This ring is the stationary race of a self-aligning bearing in a greased, dusty conveyor housing. Positions are from the bearing's centre.

- Housing bore 160 mm, seat width 40 mm (0/-0.2), shoulder fillets up to 2 mm.
- Grease arrives through one 5 mm hole in the middle of the seat, at an unknown angle, and must reach the space between the roller rows.
- Two rows of 19 steel rollers run inside. Their outer lines lie on a sphere of 72.98 mm radius, with 0.02 mm of play wanted. The tracks lie 4.2 to 16.8 mm each side of the middle plane, and 2.3 to 18.65 mm when the shaft tilts 1.5 degrees, the most it may.
- The inner set enters crosswise and needs a 140 mm opening.
- Swung out for inspection, rollers hang about 0.5 mm outside the sphere and must be led back.
- Load: 25 kN radial with 10 kN thrust, up to 6.3 kN on one roller.
- 20,000 a year.

Because the rollers' outer lines share one sphere, the raceway is a single spherical surface of 73 mm radius, which gives the 0.02 mm of play and lets the set tilt any way. It ends 18.69 mm from the middle plane, only just beyond the 18.65 mm that the tilted tracks need. A lead-in 1.3 mm long follows at each side to bring hanging rollers back. The narrowest opening is 141.1 mm, so the set passes.

Rolling contact under 6.3 kN calls for hardened bearing steel: 100Cr6, forged as a ring, turned, hardened to 60 HRC and ground.

A groove 8 mm wide and 1.25 mm deep runs all round the outside, so the grease hole meets it at any angle. It leaves 5.75 mm of wall. Three 3 mm holes, drilled before hardening, lead inward at 120 degrees. They reach 1.5 mm from the middle plane, and the tilted tracks start at 2.3 mm. The outer corners take 3 mm each way and are crowned, clear of a 2 mm fillet.

The model, in CadQuery:

```python
"""Outer ring."""

from math import cos, radians, sin, sqrt
import cadquery as cq

OUTSIDE = 160
WIDTH = 39.98  # 40 0/-0.2 to ISO 492; ground to 0/-0.04
CORNER, CORNER_R = 3, 4.5  # crowned corners, which clear a shoulder fillet of 2 (ISO 582)
SPHERE_R = 73  # outer raceway; the inner raceways have the same profile radius
MOUTH_D, LIP_L, LIP_R = 141.5, 1.3, 15  # shallow lead-ins for rollers that hang out; the tracks stay between them at 1.5 degrees of tilt
GROOVE_W, GROOVE_FLOOR, GROOVE_DEPTH = 8, 5.5, 1.25  # lubrication groove
OIL_D, OIL_SINK = 3, 3.6
OIL_HOLES = 3  # evenly spaced


def sphere(z):
    """Radius of the outer raceway."""
    return sqrt(SPHERE_R**2 - z**2)


r, h = OUTSIDE / 2, WIDTH / 2
floor, lip = r - GROOVE_DEPTH, h - LIP_L
ring = (
    cq.Workplane("XZ")
    .moveTo(floor, -GROOVE_FLOOR / 2)
    .lineTo(floor, GROOVE_FLOOR / 2)
    .lineTo(r, GROOVE_W / 2)
    .lineTo(r, h - CORNER)
    .radiusArc((r - CORNER, h), -CORNER_R)
    .lineTo(MOUTH_D / 2, h)
    .radiusArc((sphere(lip), lip), -LIP_R)
    .threePointArc((SPHERE_R, 0), (sphere(lip), -lip))
    .radiusArc((MOUTH_D / 2, -h), -LIP_R)
    .lineTo(r - CORNER, -h)
    .radiusArc((r, CORNER - h), -CORNER_R)
    .lineTo(r, -GROOVE_W / 2)
    .close()
    .revolve(360, (0, 0, 0), (0, 1, 0))
)
for i in range(OIL_HOLES):
    angle = radians(i * 360 / OIL_HOLES)
    outward = cq.Vector(cos(angle), sin(angle), 0)
    ring = ring.copyWorkplane(
        cq.Workplane(cq.Plane(origin=outward * r, xDir=(0, 0, 1), normal=outward))
    ).cskHole(OIL_D, OIL_SINK + 2 * GROOVE_DEPTH, 90, depth=r - sphere(lip))

result = ring
```
